Each 10 mL syringe pump guides its plunger carriage on a pair of parallel members. This is one of them.

- A linear ball bushing of 8 mm bore runs on it.
- Slit clamps grip it at both ends. From the lower face of the lowest clamp, the upper face of the highest is 246 mm up.
- The syringe's barrel holder is clamped to it in between, and the plates at the ends slide over it.
- If the motor stalls, the plunger's 90 N acts 28 mm in front of the pair, so each member takes 1.26 N m of bending.
- Splashes of salt solution reach it.
- Needed: 40 a year.

The bushing's balls run directly on this piece, and a bending moment presses them hard near the bushing's ends. That rules out plain bar. I use ground, hardened and chromed shafting of 8 mm, which also resists splashes.

Bending is no problem: 1260 N mm / (π x 8³ / 32) = 25 MPa. The surface under the balls is the limit, and repeated stalls may still mark it.

The clamps grip by friction, so the rod needs no thread, groove or flat, and every height on the pump can be set freely. It is cut to 300 mm, 54 mm more than the clamped span. Both ends get a 0.5 mm chamfer, so that they enter the bushing without pushing out balls or scraping its seals.

CAD program (build123d, mm):

```python
"""Short rod. It stands along z; z = 0 is its lower end, 42 mm under the lower face of the lowest clamp."""

from build123d import *

UP = (0, 0, 1)
RIGHT = (1, 0, 0)
LEFT = (-1, 0, 0)
LEAD_IN = 0.5
MID_RAIL = 510
ROD_D = 8
SHORT = dict(rail=MID_RAIL, rod=300, screw=150, holder=366, sensor=481, collar=464, empty=388, barrel=16.5, bore=15, cone=1, flange=(29, 18),
             nose=40, pad=18, neck=10, notch=9, piston=6, ml=10, amps=0.8, rated=75, peak=90, bar=5)


def at(x, y, z, way=UP, across=None):
    """A place whose z axis points along way."""
    return Plane((x, y, z), x_dir=across or (UP if way in (LEFT, RIGHT) else RIGHT), z_dir=way).location


def post(place, d, length, mode=Mode.ADD):
    with Locations(place):
        Cylinder(d / 2, length, align=(Align.CENTER, Align.CENTER, Align.MIN), mode=mode)


length = SHORT["rod"]

with BuildPart() as part:
    post(at(0, 0, 0), ROD_D, length)
    chamfer(part.edges().filter_by(GeomType.CIRCLE), LEAD_IN)

result = part.part
```
